- One of two anchors for an underwater vehicle's tether. It ties an upright lug to a plastic cross beam.
- Datum: centreline x 0, skids z 0, the beam's fore face y 0.
- Beam: 20 mm thick, from z 276 to 365; M8 bolts at x 58, z 350 and 292.
- Deck from z 365 to 380: its slot leaves x 20 to 79 free, with rounded corners, and its aft edge lies 0.3 mm behind the beam's face.
- Above the deck: foam from x 74 outward, a cover above z 480.
- Lug: 8 mm thick, centred on x 38, of 316 steel; its aft edge meets this part from z 285 to 466, with a tab 20 mm high at z 410.
- Pull at the lug's eye, 24 mm before the beam, z 516: 1.2 kN fore, aft or up; 0.8 kN abeam.
- Sea water. 80 a year, in pairs.

The lug is stiff fore and aft but only 8 mm thick sideways. This plate lies across it, so the two form a tee: the plate takes the pull abeam and acts as the lug's flange for the rest.

It is laser cut from 6 mm 316. Abeam, the upper bolt's section bears 800 N x 166 mm = 133 N m. With 44 mm of width less the 9 mm hole, that makes about 84 MPa, against 205 MPa yield; the hole's rim may pass it locally. Higher up the moment falls, so the plate tapers to 20 mm at z 472, below the cover.

The foot reaches down to z 279, which gives the upper bolt a lever of 71 mm against a pull ahead. A pull aft leans the plate on the deck's edge after 0.3 mm. A slot of 8.6 x 20.6 mm locates the lug's tab for welding. The flat blank can be turned over for the other side, so one cut serves both. It is powder coated after welding.

The model, in OpenSCAD:

```openscad
// Tether bracket. One of two chain plates on the cross beam, drawn in x and z.
// It takes the pull athwartships; the lug's tab is welded into its slot.

$fn = 96;

CLEAR_M8 = 9;  // ISO 273, medium
BEAM_BOLT_Z = [350, 292];
BRACKET_T = 6;
BRACKET_BOLT_X = 58;
BRACKET_SIDE = [[28, 279, 6], [72, 279, 10], [72, 375, 40], [48, 472, 6], [28, 472, 6]];  // x, z, radius
TETHER_LUG_X = 34;
TETHER_LUG_T = 8;
TETHER_TAB = 20;
TETHER_TAB_Z = 410;
LIFT_TAB_PLAY = 0.6;
eps = 0.01;

function xy(p) = [p[0], p[1]];
function unit(v) = v / norm(v);

// The arc that rounds corner p, between its neighbours a and b.
function corner(a, p, b) =
    let (
        u = unit(xy(a) - xy(p)),
        v = unit(xy(b) - xy(p)),
        half = acos(u * v) / 2,
        r = p[2],
        centre = xy(p) + unit(u + v) * r / sin(half),
        start = atan2(u[0], -u[1]),
        sweep = 180 - 2 * half,
        steps = ceil(sweep * $fn / 360)
    )
    [for (i = [0 : steps])
        let (angle = start + sweep * i / steps)
        centre + r * [cos(angle), sin(angle)]];

// A convex outline through corners (u, v, radius), counterclockwise.
module rounded(points) {
    n = len(points);
    polygon([
        for (i = [0 : n - 1])
            each corner(points[(i + n - 1) % n], points[i], points[(i + 1) % n])
    ]);
}

module bracket() {
    difference() {
        linear_extrude(BRACKET_T)
            rounded(BRACKET_SIDE);

        for (z = BEAM_BOLT_Z)
            translate([BRACKET_BOLT_X, z, -eps])
                cylinder(d = CLEAR_M8, h = BRACKET_T + 2 * eps);

        translate([TETHER_LUG_X + TETHER_LUG_T / 2, TETHER_TAB_Z, BRACKET_T / 2])
            cube([TETHER_LUG_T + LIFT_TAB_PLAY, TETHER_TAB + LIFT_TAB_PLAY, BRACKET_T + 2 * eps], center = true);
    }
}

bracket();
```
